Design the exchangeable plate that carries one type of circuit board panel in a router. Origin: its centre; y to the rear.

Below, the table has 6 mm pins, 3 mm high, a round one at (-165, -127) and a diamond one, relieved along x, at (165, -127), and M6 threads at (-150, -70) and (150, -70) for hand screws that must stay with the plate. The table's middle is open, 352 by 238 mm, but for lands round these threads. The screws have 9 mm of thread behind a 4.5 mm waist. The deck's opening is 376 mm wide and its surface 13 mm above the table.

The panel's centre is at (0, -53). From there: cuts at x = -70, 0, 70 and y = -60, 60; twelve pins with 4 mm shanks, 8 long, at (±76.5, ±66.5), (±13, ±47) and (±57, ±47); a nest held by M3 screws from below at (0, ±58). A stop bar needs M4 threads at (±100, 124) from the origin.

Suction from below takes abrasive dust through the cuts and holds both boards, centred at x = ±35. 5 kg in all; 40 a year.

The plate fills the opening: 370 mm wide, 3 mm clear each side, and 12 mm thick, so its top ends 1 mm below the deck. It is 270 mm deep and weighs about 3 kg. Tooling plate of 6061-T6 is routed, then hard anodised against glass dust. The pins' holes and the threads are plugged meanwhile: a coat of 0.05 mm grows outward by half its thickness, and would narrow each hole by 0.05 mm.

Under each cut lies a slot 12 mm wide, cut right through, so chips fall without settling. A 12 mm hole under each board brings suction to its middle.

The hand screws are kept by a short thread: M6 for the top 3 mm, then a free bore 9 mm deep. The screw is wound through once, and its waist then runs loose.

Pin shanks are pressed into 3.98 mm holes. The table's pins enter 6.02 mm holes, held to a position of 0.04 mm. Both lie at the front edge, so the plate fits one way round only.

The part in FreeCAD (millimetres):

```python
"""Fixture."""

import FreeCAD as App
import Part
from FreeCAD import Vector

FIXTURE_SIZE = (370, 270, 12)
THUMB_SCREWS, THUMB_THREAD = ((-150, -70), (150, -70)), 9  # captive, so that they serve as the fixture's handles
FIXTURE_DOWELS = ((-165, -127), (165, -127))
BOARD_Y = -53
PIN_PITCH = (153, 133)
CUT_XS, CUT_YS = (-70, 0, 70), (-60, 60)  # the panel's routed lines
BOARD_XS = (-35, 35)
BOARD_PIN_PITCH = (44, 94)
NEST_SCREW_Y = 58
SLOT_LENGTHS = (100, 56)  # of the suction slots along y and along x
DATUM_Y = 124
CLEARANCE = {3: 3.4, 4: 4.5, 5: 5.5, 6: 6.6, 8: 9.0}
PRESS = -0.02
SLIP = 0.02
UP = Vector(0, 0, 1)
BOTH = (-1, 1)


def corners(width, height, x=0, y=0):
    return [(x + i * width / 2, y + k * height / 2) for i in BOTH for k in BOTH]


def slab(xs, ys, zs, radius):
    """A plate or pocket with rounded upright corners."""
    box = Part.makeBox(xs[1] - xs[0], ys[1] - ys[0], zs[1] - zs[0], Vector(xs[0], ys[0], zs[0]))
    return box.makeFillet(radius, [e for e in box.Edges if e.BoundBox.ZLength > 1])


def drill(points, d, depth):
    """Cutters for holes that reach from the underside up to depth."""
    return [Part.makeCylinder(d / 2, depth, Vector(x, y, 0)) for x, y in points]


def about(half, middle=0):
    return middle - half, middle + half


PANEL_HOLES = [*corners(*PIN_PITCH), *[p for x in BOARD_XS for p in corners(*BOARD_PIN_PITCH, x)]]
LOCATING_PINS = [(x, BOARD_Y + y) for x, y in PANEL_HOLES]
DATUM_SCREWS = [(x, DATUM_Y) for x in (-100, 100)]
NEST_SCREWS = [(0, BOARD_Y + y) for y in about(NEST_SCREW_Y)]


def slot(x, y, length, width, t, angle=0):
    """A cutter with round ends, length overall, centred on x, y."""
    r = width / 2
    h = length / 2 - r
    outline = Part.Wire([
        Part.LineSegment(Vector(-h, -r, 0), Vector(h, -r, 0)).toShape(),
        Part.Arc(Vector(h, -r, 0), Vector(h + r, 0, 0), Vector(h, r, 0)).toShape(),
        Part.LineSegment(Vector(h, r, 0), Vector(-h, r, 0)).toShape(),
        Part.Arc(Vector(-h, r, 0), Vector(-h - r, 0, 0), Vector(-h, -r, 0)).toShape(),
    ])
    cutter = Part.Face(outline).extrude(Vector(0, 0, t))
    cutter.Placement = App.Placement(Vector(x, y, 0), App.Rotation(UP, angle))
    return cutter


def suction_slots(width, t):
    return [
        *[slot(x, BOARD_Y, SLOT_LENGTHS[0], width, t, 90) for x in CUT_XS],
        *[slot(x, BOARD_Y + y, SLOT_LENGTHS[1], width, t) for y in CUT_YS for x in BOARD_XS],
    ]


def make_fixture():
    """Dedicated to one panel: suction slots lie under its routed lines, and four pins each locate its frame and its boards. Its underside is z = 0."""
    width, length, t = FIXTURE_SIZE
    fixture = slab(about(width / 2), about(length / 2), (0, t), 8)
    return fixture.cut([
        *suction_slots(12, t),
        *drill([(x, BOARD_Y) for x in BOARD_XS], 12, t),
        *drill(THUMB_SCREWS, 6, t),
        *drill(THUMB_SCREWS, CLEARANCE[6], THUMB_THREAD),
        *drill(FIXTURE_DOWELS, 6 + SLIP, t),
        *drill(LOCATING_PINS, 4 + PRESS, t),
        *drill(DATUM_SCREWS, 4, t),
        *drill(NEST_SCREWS, CLEARANCE[3], t),
    ])


result = make_fixture()
Part.show(result)
```
